A robot's shoulder needs a hard dog on its fixed side, to limit the swing of the arm both ways. It stands on the drive's steel flange: Ø195, 16 thick, held to aluminium by M6 screws every 20° on Ø180. The flange may be drilled between them.

Heights are from the flange's top, radii from the joint's axis. The drive's Ø160 body rises to 12. The arm carries a track round the dog, with walls at radii 71 and 100 and a roof at 72.

At one end of travel, the dog meets a urethane block between heights 16 and 70: 13 kN, centred 43 high at 83 mm lever. At the other it meets a metal face between 13 and 31: 15 kN, centred 22 high at 78 mm lever. Each face is flat, and parallel to a radius 28 mm behind it; at contact, that radius lies 43.2° from the dog's middle. Dry, greasy surroundings. 400 a year.

Fifteen kilonewtons on a small face calls for steel, so the dog is milled from C45 flat bar in two set-ups and zinc plated.

It is an arc-shaped block 70 mm high, level with the urethane block's top and 2 mm under the roof. Between radii 73 and 98 it keeps 2 mm from both track walls. Its lowest 13.5 mm starts at radius 81, to clear the drive's body. The ends are cut flat, parallel to the faces that they meet, so they don't land on an edge.

Three of the flange's own screws pass through it, made longer by its 15 mm sole. Between them go an M8 screw and a Ø10 dowel. If friction gave no help, the dowel would carry 15,000 / 78.5 = 191 MPa in shear. Deep counterbores sink all heads to the sole, which keeps the screws short. The ends stand 7.5 mm beyond the outer screws' centres, about 76 mm apart on the screw circle.

The part in CadQuery (millimetres):

```python
"""Stop dog size 45."""

import math
import cadquery as cq

CLEAR = {2: 2.4, 2.5: 2.9, 3: 3.4, 4: 4.5, 5: 5.5, 6: 6.6, 8: 9, 12: 14}
CAP_HEAD = {2: (3.8, 1.5), 2.5: (4.5, 2), 3: (5.5, 2.5), 4: (7, 3), 5: (8.5, 4), 6: (10, 5), 8: (13, 6)}  # ISO 4762: head, key


class Gear:
    """A hollow strain wave unit. It seats on z = 0 with its output up."""

    def __init__(self, flange, flange_t, flange_bolts, body, out_z):
        self.flange = flange
        self.flange_t = flange_t
        self.flange_bolts = flange_bolts  # circle, count, thread, length
        self.body = body
        self.out_z = out_z


class Dog:
    """A steel dog, dowelled and screwed to a reducer's flange. It runs in a cored track in the upper arm's hub, toward a urethane block."""

    def __init__(self, gear, screws, own_screw, dowels, track, buffer):
        self.gear = gear
        self.screws = screws  # how many of the flange's screws pass through it
        self.own_screw = own_screw  # thread, length, turn
        self.dowels = dowels  # diameter, length, turns
        self.track = track  # the track's inner radius
        self.buffer = buffer  # length, width, height


GEAR_L = Gear(flange=195, flange_t=16, flange_bolts=(180, 18, 6, 30), body=160, out_z=32)
OUT_PILOT = 3
DOG_2 = Dog(GEAR_L, screws=3, own_screw=(8, 30, -10), dowels=(10, 24, (10,)), track=71, buffer=(56, 23, 54))
DOG_END = 7.5
DOG_PLAY = 2
DOG_SOLE = 15


def polar(r, turn):
    return r * math.cos(math.radians(turn)), r * math.sin(math.radians(turn))


def band(inner, outer, start, end):
    """A piece of a ring. Each end is (turn, offset): it lies parallel to the radius at that turn, so far on."""
    (a, b), (c, d) = [[turn + math.degrees(math.asin(offset / r)) for turn, offset in (start, end)] for r in (inner, outer)]
    return (
        cq.Workplane("XY")
        .moveTo(*polar(inner, a))
        .threePointArc(polar(inner, (a + b) / 2), polar(inner, b))
        .lineTo(*polar(outer, d))
        .threePointArc(polar(outer, (c + d) / 2), polar(outer, c))
        .close()
    )


def dog_reach(dog):
    """The angle from a dog's middle to the middle of a block that it touches."""
    circle, count, *_ = dog.gear.flange_bolts
    return (dog.screws - 1) * 180 / count + math.degrees(math.asin((dog.buffer[0] + 2 * DOG_END) / circle))


def track_outer(dog):
    return dog.gear.flange / 2 + 0.5 + DOG_PLAY


def dog_height(dog):
    return dog.gear.out_z + dog.buffer[2] - dog.gear.flange_t


def dog_waist(dog):
    """Up to here a dog stands beside the reducer's body."""
    return dog.gear.out_z - OUT_PILOT + 0.5 - dog.gear.flange_t


def dog_spots(dog):
    """The places of a dog's flange screws, of its own screw and of its dowels."""
    circle, count, *_ = dog.gear.flange_bolts
    through = [(k - (dog.screws - 1) / 2) * 360 / count for k in range(dog.screws)]
    return [[polar(circle / 2, t) for t in turns] for turns in (through, dog.own_screw[2:], dog.dowels[2])]


def dog_outline(dog, sole=False):
    """Its ends lie flat on the blocks."""
    reach, half = dog_reach(dog), dog.buffer[0] / 2
    return band(dog.gear.body / 2 + 1 if sole else dog.track + DOG_PLAY, track_outer(dog) - DOG_PLAY, (-reach, half), (reach, -half))


dog = DOG_2
h, waist = dog_height(dog), dog_waist(dog)
through, own, dowels = dog_spots(dog)

block = dog_outline(dog, sole=True).extrude(waist).edges("|Z").fillet(1)
upper = dog_outline(dog).extrude(h - waist).edges("|Z").fillet(1)
block = block.union(upper.translate((0, 0, waist)))

# flange screws and own screw, with their counterbores
for spots, m in ((through, dog.gear.flange_bolts[2]), (own, dog.own_screw[0])):
    block = (
        block.faces(">Z").workplane(origin=(0, 0, 0))
        .pushPoints(spots)
        .cboreHole(CLEAR[m], CAP_HEAD[m][0] + 1, h - DOG_SOLE)
    )

# dowels: reamed from below, drilled a little deeper
d, depth = dog.dowels[0], dog.dowels[1] / 2 + 0.5
block = block.cut(cq.Workplane("XY").pushPoints(dowels).circle(d / 2).extrude(depth))
block = block.cut(cq.Workplane("XY").pushPoints(dowels).circle((d - 0.2) / 2).extrude(depth + 1.5))

result = block
```
